An aileron servo lies in the right wing behind an opening in the lower skin. The part closes that opening and holds the servo in place. Datum: the servo's output axis at the case's outboard face, x aft, y outboard, z up, in mm.

- Opening: x -33 to 20, y -33 to 20, corner radius 3. The wing's lower surface lies 8 to 10 below the axis.
- Servo case: x -22.5 to 7.5, y -30 to 0, z -5 to 5.
- Servo lugs: undersides at z -1, with M2 screws at x -26.5 and 11.5, y -15, into the wing above.
- The servo's arm and ball link swing up to 29 degrees each way, between y 2 and 12, and reach 18 below the axis.
- The pushrod leaves aft.
- Stall torque of 0.6 N m puts 16 N on a lug.
- Rain and airflow come from ahead.
- Yearly need: 60.

Closing the skin and clamping the servo can share the same two screws. Two posts, 7 mm across, reach up from the cover to the lugs, and each M2 head sits deep inside its post. Taking out two screws then frees the cover and unclamps the servo.

The outside follows the wing's curve, with a bulge and posts inside, which sintered PA12 gives without a tool at 60 a year. The skin is 1.1 mm thick and has 0.25 mm of gap to the opening on every side.

The arm hangs well below the wing, so a blister covers it. Its inside reaches 22.5 mm below the axis, 4.5 mm deeper than the ball link. Its side curves in closer, and passes the head of the link's screw, at y 12 and 15.9 mm below the axis, with 1.5 mm to spare. Its wall is 1 mm, and 0.8 mm on the slope of its front. It rises gently from a closed front, which keeps drag down and turns rain aside. The back is open, because the pushrod has to pass there through its whole swing.

CAD program (CadQuery, mm):

```python
"""Right wing servo cover, drawn in its place on the aircraft: x aft from the nose, y to starboard from the middle, z up from the floor.
The brief's datum lies at AILERON_SERVO, (469, 760, 234)."""

import math
import cadquery as cq

ROOT_Y = 90
WING_LE, WING_Z = 364, 226
ROOT_CHORD, WING_TAPER, WING_RISE = 226, 0.043, 0.0034  # chord lost and height gained for each mm of span
CAMBER, THICKNESS, TRAILING_EDGE = 0.04, 0.12, 1
SKIN = 0.9
AILERON_X = 505
AILERON_Z = 234
SERVO = (30, 30, 10)
SERVO_LUGS = (-26.5, 11.5)
SERVO_AHEAD = 36
LINK_Y = 3.5
AILERON_SERVO = (AILERON_X - SERVO_AHEAD, 760, AILERON_Z)
COVER_X, COVER_Y, COVER_SEAT = (-33, 20), (-33, 20), -4
BLISTER = [(-31, 2, 3.5), (-23, 8.5, 12), (-13, 12, 17.5), (0, 13, 19.5), (21, 12, 19.5)]  # x, half width, depth


def between(rows, x):
    """The row at x, on smooth curves that pass through the given rows and never overshoot them."""
    rates = [[(v - u) / (b[0] - a[0]) for u, v in zip(a, b)] for a, b in zip(rows, rows[1:])]
    slopes = [rates[0], *([2 * p * q / (p + q) if p * q > 0 else 0 for p, q in zip(a, b)] for a, b in zip(rates, rates[1:])), rates[-1]]
    k = min(max(sum(r[0] <= x for r in rows) - 1, 0), len(rows) - 2)
    h = rows[k + 1][0] - rows[k][0]
    t = (x - rows[k][0]) / h
    return [(1 + 2 * t) * (1 - t) ** 2 * a + t * (1 - t) ** 2 * h * p + t * t * (3 - 2 * t) * b + t * t * (t - 1) * h * q for a, b, p, q in zip(rows[k], rows[k + 1], slopes[k], slopes[k + 1])]


def foil_point(shape, share, side, inset=0.0):
    """x and z on a NACA four-digit section, at a share of its chord, above (1) or below (-1), so far under the skin."""
    le, chord, z, camber, thickness = shape

    def at(root):
        s = root * root
        mean = camber * (1 - ((s - 0.4) / (0.4 if s < 0.4 else 0.6)) ** 2)
        half = 5 * thickness * (0.2969 * abs(root) - 0.126 * s - 0.3516 * s**2 + 0.2843 * s**3 - 0.1036 * s**4)
        return le + s * chord, z + chord * mean + math.copysign(chord * half + s * TRAILING_EDGE / 2, root)

    root = side * math.sqrt(share)
    (x, z0), (xa, za), (xb, zb) = at(root), at(root - 1e-4), at(root + 1e-4)
    step = math.hypot(xb - xa, zb - za)
    return x + inset * (zb - za) / step, z0 - inset * (xb - xa) / step


def foil(y, shape, inset=0.0, last=1.0):
    """A closed aerofoil across y; last cuts it off at that share of the chord."""
    sides = [[cq.Vector(x, y, z) for x, z in (foil_point(shape, last * (k / 10) ** 2, side, inset) for k in range(11))] for side in (1, -1)]
    nose = (sides[0][1] - sides[1][1]) * 0.5
    curves = [
        cq.Edge.makeSpline(p, tangents=[nose * side, (p[-1] * 3 - p[-2] * 4 + p[-3]) * 0.5], parameters=list(range(11)), scale=False)
        for p, side in zip(sides, (1, -1))
    ]
    return cq.Wire.assembleEdges([*curves, cq.Edge.makeLine(sides[0][-1], sides[1][-1])])


def wing_shape(y):
    """Leading edge, chord, height, camber and thickness of the wing at y."""
    return WING_LE, ROOT_CHORD - WING_TAPER * (y - ROOT_Y), WING_Z + WING_RISE * (y - ROOT_Y), CAMBER, THICKNESS


def panel(shape, y0, y1, inset=0.0, last=1.0):
    """A straight, tapering length of wing as a solid."""
    return cq.Workplane(obj=cq.Solid.makeLoft([foil(y, shape(y), inset, last) for y in (y0, y1)]))


def cover_zone(servo, grow):
    """All that lies under a servo cover's outline."""
    return (
        cq.Workplane("XY", origin=(servo[0] + sum(COVER_X) / 2, servo[1] + sum(COVER_Y) / 2, servo[2] - 1))
        .rect(COVER_X[1] - COVER_X[0] + 2 * grow, COVER_Y[1] - COVER_Y[0] + 2 * grow)
        .extrude(-30)
        .edges("|Z")
        .fillet(3 + grow)
    )


def blister(servo, inset):
    """The fairing over a servo's arm, open aft for the pushrod."""
    start, end = BLISTER[0][0] + 7 * inset, BLISTER[-1][0] + inset
    sections = [
        cq.Wire.makeEllipse(
            depth - inset,
            half - inset,
            cq.Vector(servo[0] + x, servo[1] + LINK_Y + 1, servo[2] - 4),
            cq.Vector(1, 0, 0),
            cq.Vector(0, 0, 1),
        )
        for x, half, depth in (between(BLISTER, start + (end - start) * k / 8) for k in range(9))
    ]
    return cq.Workplane(obj=cq.Solid.makeLoft(sections))


def servo_cover(shape, servo):
    """A flush piece of skin with a blister, and two posts that clamp the servo's lugs."""
    y0, y1 = servo[1] + COVER_Y[0] - 5, servo[1] + COVER_Y[1] + 5
    lug_y = servo[1] - SERVO[1] / 2
    lugs = [(x, 0) for x in SERVO_LUGS]
    posts = cq.Workplane("XY", origin=(servo[0], lug_y, servo[2])).pushPoints(lugs).circle(3.5).extrude(20, both=True)
    room = panel(shape, y0 - 1, y1 + 1, SKIN + 0.2, 0.9).cut(posts)
    screw_side = cq.Plane(origin=(servo[0], lug_y, servo[2] + COVER_SEAT - 10), xDir=(1, 0, 0), normal=(0, 0, -1))
    return (
        panel(shape, y0, y1)
        .union(blister(servo, 0))
        .intersect(cover_zone(servo, -0.25))
        .cut(room)
        .cut(blister(servo, 1))
        .copyWorkplane(cq.Workplane(screw_side))
        .pushPoints(lugs)
        .cboreHole(2.3, 4.6, 10, 16)
    )


result = servo_cover(wing_shape, AILERON_SERVO)
```
